Stylists steady their thinning scissors with the little finger. This piece gives it something to lie on, sticking out from the rim of the finger ring.

Take the flat on the rim as datum. A tapped hole, M2.5 x 0.35, goes square through the rim, which is 2.8 mm thick there; nothing may stick out inside the ring. A rubber washer, 3 mm inside, 4.2 mm outside and 1 mm thick, lies on the flat and has to be squeezed to 0.8 mm.

The finger needs at least 12 mm to lie on and must not slip off the end. It presses sideways with up to 20 N. The pouch leaves about 30 mm beyond the flat. Some stylists will unscrew the piece. Wet hands, alcohol. Our threading tool must stop 0.85 mm short of a collar. Quantity: 6,000 a year.

Bending at the root is the hard case, so the rest is turned from 420 stainless bar and hardened, then gold plated.

A collar, 3 mm in diameter and 0.8 mm long, passes through the rubber washer and seats on the flat. It sets the squeeze and makes a metal-to-metal joint. The stud reaches 2.6 mm into the 2.8 mm rim. Its thread starts after a relief 1.1 mm long, which gives the tool its 0.85 mm and some overrun. If that 2 mm relief carried all the bending, it would see 20 N x 16.2 mm / 0.785 mm³ = 413 MPa at its inner end, well within hardened 420.

The finger lies on a pin 14.3 mm long. It narrows from 3.5 mm at the foot to a 2.8 mm waist, then flares to about 4.8 mm at a domed end that stops the finger. The waist is one gentle arc, which a pointed turning tool can follow.

The part in CadQuery (millimetres):

```python
"""Finger rest. Z points away from the ring; z = 0 is the foot of the pin, so the flat on the rim is at z = -0.8."""

import cadquery as cq

CHAMFER = 0.3
REST_L, REST_DOME, REST_END_R = 14.3, 0.7, 0.5
REST_FOOT_D, REST_WAIST_D, REST_WAIST_Z, REST_END_D = 3.5, 2.8, 6, 4.9
COLLAR_D, COLLAR_L = 3, 0.8  # inside the rubber washer; it is screwed tight on the ring and takes the bending
STUD_D = 2.5
STUD_L = 3.4
STUD_NECK_D = 2
NECK_L = 1.1


def threaded_end(d, length, neck_d, neck_from, neck_l):
    """Half section of a thread with its relief, from the shoulder down to the axis."""
    return [(neck_d / 2, -neck_from), (neck_d / 2, -neck_from - neck_l), (d / 2, -neck_from - neck_l),
            (d / 2, CHAMFER - length), (d / 2 - CHAMFER, -length), (0, -length)]


def rest_section():
    top, rim, foot = (0, REST_L), (REST_END_D / 2, REST_L - REST_DOME), (REST_FOOT_D / 2, 0)
    dome = cq.Edge.makeTangentArc(cq.Vector(*top), cq.Vector(1, 0), cq.Vector(*rim))
    half = cq.Sketch().edge(dome).arc(rim, (REST_WAIST_D / 2, REST_WAIST_Z), foot)
    points = [foot, (COLLAR_D / 2, 0), (COLLAR_D / 2, -COLLAR_L),
              *threaded_end(STUD_D, STUD_L, STUD_NECK_D, COLLAR_L, NECK_L), top]
    for start, end in zip(points, points[1:]):
        half = half.segment(start, end)
    return half.assemble().vertices(">X").fillet(REST_END_R).reset()


rest = cq.Workplane("XZ").placeSketch(rest_section()).revolve(360, (0, 0, 0), (0, 1, 0))

result = rest
```
